- Last gear of a toy's twist drive, and half of its overload clutch. It drives an acetal hub, and must slip round it when a child forces the mechanism.
- Datum: the hub's flat face, z = 0, on the hub's axis.
- Six dogs stand on that face toward the wheel: radius 8 to 11.4 mm, 4.2 wide at the foot, 1 high, with 35° flanks.
- The hub's sleeve passes through the wheel: 8.2 mm across at z = 0, tapering slightly.
- A 10-tooth pinion, module 0.7, shift +0.4, lies 17.5 mm away, from z = -1.8 to 6. The reduction is 4:1.
- A spring, 10.4 mm outside, 20 free, 1.9 N/mm, stands against z = 15 and should press with 14 N.
- A passing gear starts at z = 6, to within 6.7 mm of the axis.
- Slip at about 0.3 N m. 200,000 a year.

The wheel has two motions: it turns with the hub, and it climbs 1 mm off the dogs when overloaded. It is moulded in nylon because that rubs better on an acetal hub than acetal would.

The 4:1 ratio gives 40 teeth, shifted -0.4 to hold the 17.5 mm centres. The face is 4.5 mm wide, so even slid back 1 mm the wheel stays 0.5 mm clear of the passing gear and fully in mesh.

For 14 N the spring must be about 12.8 mm long, which puts its seat at z = 2.2. That sets the web's thickness. A 1.4 mm collar keeps the spring central, and the space outside it is hollowed to even out the walls.

Six recesses match the dogs with 0.03 mm of play and leave 1.2 mm of web behind them. The 8.4 mm bore lets the wheel slide freely.

The model, in build123d:

```python
"""Clutch wheel. The last gear. It slides back against the spring and rides over the dogs when the mechanism is forced."""

import math
from build123d import *

ROLLERS = 10
PINION_TEETH, SHIFT, BACKLASH = 10, 0.4, 0.16  # profile shift of every pinion, taken off its wheel; backlash in modules
FINAL_MODULE = 0.7
FINAL_TEETH = 40
FINAL_FACE = 4.5
CLUTCH_R = 12
CLUTCH_WEB = 2.2
SLEEVE_D = 7.8
DOGS, DOG_H, DOG_W, DOG_FLANK, DOG_R = 6, 1, 4.2, 35, (8, 11.4)
SPRING_D = 10.4


def sin(a):
    return math.sin(math.radians(a))


def cos(a):
    return math.cos(math.radians(a))


def tan(a):
    return math.tan(math.radians(a))


def flat(points, plane=Plane.XY):
    """A face through corners given in a plane."""
    return Face(Wire.make_polygon([plane.from_local_coords(p) for p in points]))


def turned(profile, x=0.0, y=0.0):
    """A profile of (radius, z), revolved about an upright axis."""
    return Solid.revolve(flat(profile, Plane.XZ), 360, Axis.Z).translate((x, y, 0))


def round_about(shape, count=ROLLERS):
    return [shape.rotate(Axis.Z, 360 * k / count) for k in range(count)]


def teeth(module, count):
    """A 20 degree involute wheel with a tooth on +x. Pinions are shifted out and their wheels in."""
    shift = SHIFT if count == PINION_TEETH else -SHIFT
    pitch = module * count / 2
    base, root, tip = pitch * cos(20), pitch + module * (shift - 1.25), pitch + module * (shift + (0.85 if shift > 0 else 1))
    involute = lambda r: math.sqrt((r / base) ** 2 - 1) - math.acos(base / r)
    half = lambda r: math.degrees(module * (math.pi / 2 + 2 * shift * tan(20) - BACKLASH * (0.25 if shift > 0 else 0.75)) / (2 * pitch) + involute(pitch) - involute(max(r, base)))
    start, edges = max(root, base), []
    for k in range(count):
        at = lambda r, side, k=k: Vector(r * cos(360 * k / count + side * half(r)), r * sin(360 * k / count + side * half(r)))
        for side in (-1, 1):
            edges.append(Edge.make_three_point_arc(at(start, side), at((start + tip) / 2, side), at(tip, side)))
            if start > root:
                edges.append(Edge.make_line(at(root, side), at(start, side)))
        edges += [Edge.make_line(at(tip, -1), at(tip, 1)), Edge.make_line(at(root, 1), at(root, -1, k + 1))]
    return Face(Wire(edges))


def through_bore(d, z0, z1):
    """A bore with a lead-in at both ends."""
    return turned([(0, z0), (d / 2 + 0.2, z0), (d / 2, z0 + 0.2), (d / 2, z1 - 0.2), (d / 2 + 0.2, z1), (0, z1)])


def dogs(play=0.0):
    """Ramps on the clutch's face, standing on z = 0."""
    half, run = DOG_W / 2 + play, DOG_H / tan(DOG_FLANK)
    one = Solid.extrude(flat([(-half, 0), (half, 0), (half - run, DOG_H + play), (run - half, DOG_H + play)], Plane.YZ.offset(DOG_R[0] - 4 * play)), (DOG_R[1] - DOG_R[0] + 8 * play, 0, 0))
    return round_about(one, DOGS)


with BuildPart() as wheel:
    extrude(teeth(FINAL_MODULE, FINAL_TEETH), FINAL_FACE, (0, 0, 1))
    add(turned([(0, CLUTCH_WEB), (SPRING_D / 2 + 0.2, CLUTCH_WEB), (SPRING_D / 2 + 0.3, FINAL_FACE), (0, FINAL_FACE)]), mode=Mode.SUBTRACT)
    add(turned([(SPRING_D / 2 + 1.6, CLUTCH_WEB), (CLUTCH_R - 1, CLUTCH_WEB), (CLUTCH_R - 0.8, FINAL_FACE), (SPRING_D / 2 + 1.5, FINAL_FACE)]), mode=Mode.SUBTRACT)
    add([through_bore(SLEEVE_D + 0.6, 0, CLUTCH_WEB), *dogs(0.03)], mode=Mode.SUBTRACT)

result = wheel.part
```
